Please design the upright skin for the left-hand corner, seen facing the end, of a pallet robot's upper body. It carries an emergency stop button and two signal lights, one seen from the end and one from the side.

Measure x outward from the body's end face, y from the centreline toward this corner, and z from the floor plate it stands on. A control panel recess takes up y = 0 to 235; its backing frame's front is at x = 18. The side door begins at x = -240, with its skin at y = 410. A roof plate fits inside your skin, flush at z = 123. Floor plate, roof plate and backing frame are welded to the skin. The bumper ledge below reaches x = 90 and y = 510, and the button must not stick out past it.

Button: 22 mm fitting, 48 mm head, 40 mm proud. Lights: lens 86 x 16, flange 112 x 22 behind the skin, studs 100 apart. Expect hand blows of 300 N, indoors. Yearly need: 300.

One strip can run from the recess round to the door, so the corner is a single sheet of 2 mm S235, laser-cut, bent six times and, once it is welded to its neighbours, powder-coated. At 300 a year that needs no tooling.

The button decides the plan. On a square corner its 40 mm would stand out past the ledge. The wall therefore steps back 28 mm from the end and crosses the corner at 45° on a face 137 mm long. The button sits in the middle of that face, within the ledge's outline, and can be reached from the end or the side.

The end face, 150 mm long, and the side face, 205 mm long, each have an 86.6 x 16.6 window with two 3 mm holes for pressed-in studs, so no screw heads show. The window centres are 94 mm up, which keeps the lens flange below the roof plate. The last bend turns the skin in to y = 411, closing the corner beside the door.

The model, in CadQuery:

```python
"""Pod wall B, the left-hand corner. It lies at -y here: the brief counts y the other way."""

import math
import cadquery as cq

SKIN = 2
PLATE = 4
THICK = 8
GAP = 1
STUD_HOLE = 3
PANEL_HOLE = 22.3
BODY_X = 660
BODY_Y = 410
WAIST = 420  # half the opening for the side door
BODY_TOP = 360
FRAME_TOP = 235
NOSE, BACK = 90, WAIST - BODY_X
BELT_LOW, BELT_Y = FRAME_TOP, 505
BELT_H = BODY_TOP - BELT_LOW - SKIN
RECESS_X = 20
RECESS_Y = 235
POD_Y, POD_STEP, POD_CUT = 385, 28, 97  # each corner is stepped back and cut at 45 degrees
POD_X = NOSE - POD_STEP - POD_CUT
POD_PATH = [(RECESS_X - SKIN, RECESS_Y), (NOSE, RECESS_Y), (NOSE, POD_Y), (NOSE - POD_STEP, POD_Y), (POD_X, POD_Y + POD_CUT), (POD_X, BELT_Y), (BACK, BELT_Y), (BACK, BODY_Y + GAP)]
STOP_Z, LIGHT_Z, LIGHT_Y, LIGHT_X = 297, 331, 316, -123
LENS = (86, 16)
LIGHT_STUDS = 100


def moved_left(path, by):
    """A path moved to its left, with mitred corners."""
    points = [cq.Vector(*p) for p in path]
    ways = [(b - a).normalized() for a, b in zip(points, points[1:])]
    moved = [p + cq.Vector(-u.y - v.y, u.x + v.x) * (by / (1 + u.dot(v))) for p, u, v in zip(points, ways[:1] + ways, ways + ways[-1:])]
    return [(p.x, p.y) for p in moved]


def round_corners(body, corners, radius):
    """Rounds the upright edges that stand on those corners."""
    def on_corner(edge):
        c = edge.Center()
        return any(math.hypot(c.x - x, c.y - y) < 0.1 for x, y in corners)

    return body.edges("|Z").filter(on_corner).fillet(radius)


def bent_sheet(path, t, height):
    """A bent sheet that lies left of path, with an inner bend radius of t."""
    right_face, left_face = path, moved_left(path, t)
    wide, tight = [], []
    for i in range(1, len(path) - 1):
        a, b, c = path[i - 1 : i + 2]
        left = (b[0] - a[0]) * (c[1] - b[1]) > (b[1] - a[1]) * (c[0] - b[0])
        wide.append(right_face[i] if left else left_face[i])
        tight.append(left_face[i] if left else right_face[i])
    body = cq.Workplane("XY").polyline(right_face + left_face[::-1]).close().extrude(height)
    return round_corners(round_corners(body, wide, 2 * t), tight, t)


def upright(x, y, z, angle):
    """The plane of a wall through that point, looking outward at that angle from +x."""
    a = math.radians(angle)
    return cq.Plane((x, y, z), (-math.sin(a), math.cos(a), 0), (math.cos(a), math.sin(a), 0))


def pod_faces():
    """The planes of a pod's two lights and of its stop button, on its outside."""
    z = BELT_LOW + SKIN
    lights = [upright(NOSE, LIGHT_Y, LIGHT_Z - z, 0), upright(LIGHT_X, BELT_Y, LIGHT_Z - z, 90)]
    return lights, upright(POD_X + POD_CUT / 2, POD_Y + POD_CUT / 2, STOP_Z - z, 45)


def make_pod_wall_a():
    """One corner of a belt, from the recess round to the door."""
    wall = bent_sheet(POD_PATH, SKIN, BELT_H)
    lights, stop = pod_faces()
    for face in lights:
        window = (
            cq.Workplane(face)
            .sketch()
            .rect(LENS[0] + 0.6, LENS[1] + 0.6)
            .vertices()
            .fillet(2.3)
            .finalize()
            .extrude(PLATE, both=True)
        )
        studs = (
            cq.Workplane(face)
            .pushPoints([(-LIGHT_STUDS / 2, 0), (LIGHT_STUDS / 2, 0)])
            .circle(STUD_HOLE / 2)
            .extrude(PLATE, both=True)
        )
        wall = wall.cut(window).cut(studs)
    return wall.cut(cq.Workplane(stop).circle(PANEL_HOLE / 2).extrude(THICK, both=True))


result = make_pod_wall_a().mirror("XZ")
```
